Adjustable end stop for a short air cylinder; one design is used in two places.
- Datum: the tip, at full stroke.
- Place A: an M8 x 1 thread from 3.5 to 10 mm behind the tip, then a 4 mm lock nut.
- Place B: an M8 x 1 thread from 2.3 to 10.3 mm behind the tip, then the same nut. The screw must end within 20 mm of the tip.
- From there it must advance 3 mm with the nut still fully on the thread.
- It is turned, and held while the nut is locked, from the rear end only.
- The tip strikes hardened steel, which in place A has a 1 mm slit across the middle of the contact: 256 N steady, blows of 1 kN, 30 million times. It must still unscrew afterwards.
- 3,000 a year, two in each unit.

Place B sets the length: 10.3 mm to the back of the thread, 4 mm for the nut and 3 mm of advance make 17.3 mm. At 18 mm the screw serves both places and stays inside the 20 mm limit.

It is turned from C45, which is tough in the thread and can be hardened at the tip alone. The tip is then ground flat.

The last 1.5 mm is reduced to 6 mm, below the thread's core of about 6.8 mm. If the blows spread the edge a little, it still passes back through the thread. Inside its 0.3 mm chamfer the flat is 5.4 mm across, or 23 mm². The slit in place A takes 5.4 mm² of that, so 1 kN gives 1,000 / 17.5 = 57 MPa there.

A 4 mm hex socket, 4 mm deep, is broached in the rear end for setting and holding the screw.

The part in CadQuery (millimetres):

```python
"""Stop screw. z = 0 is its hardened tip."""

import math

import cadquery as cq

M8_FINE = (8, 1)
EDGE_BREAK = 0.3
STOP_LENGTH, STOP_TIP_D, STOP_TIP_LENGTH, STOP_CHAMFER = 18, 6, 1.5, 0.7
STOP_KEY, STOP_KEY_DEPTH, STOP_KEY_DRILLED = 4, 4, 5.5


def half_section(points):
    """Half section of a round piece about z, from (radius, z) corners."""
    return cq.Workplane("XZ").polyline(points).close()


major = M8_FINE[0] / 2
screw = (
    half_section([(0, 0), (STOP_TIP_D / 2, 0), (STOP_TIP_D / 2, STOP_TIP_LENGTH), (major, STOP_TIP_LENGTH + major - STOP_TIP_D / 2),
                  (major, STOP_LENGTH), (0, STOP_LENGTH)])
    .revolve(360, (0, 0, 0), (0, 1, 0))
    .faces("<Z").edges().chamfer(EDGE_BREAK)
    .faces(">Z").edges().chamfer(STOP_CHAMFER)
)
key = (
    cq.Workplane("XY", origin=(0, 0, STOP_LENGTH))
    .polygon(6, STOP_KEY / math.cos(math.pi / 6))
    .extrude(-STOP_KEY_DEPTH)
)
screw = screw.cut(key)
screw = screw.faces(">Z").workplane(origin=(0, 0, STOP_LENGTH)).hole(STOP_KEY, STOP_KEY_DRILLED)

result = screw
```
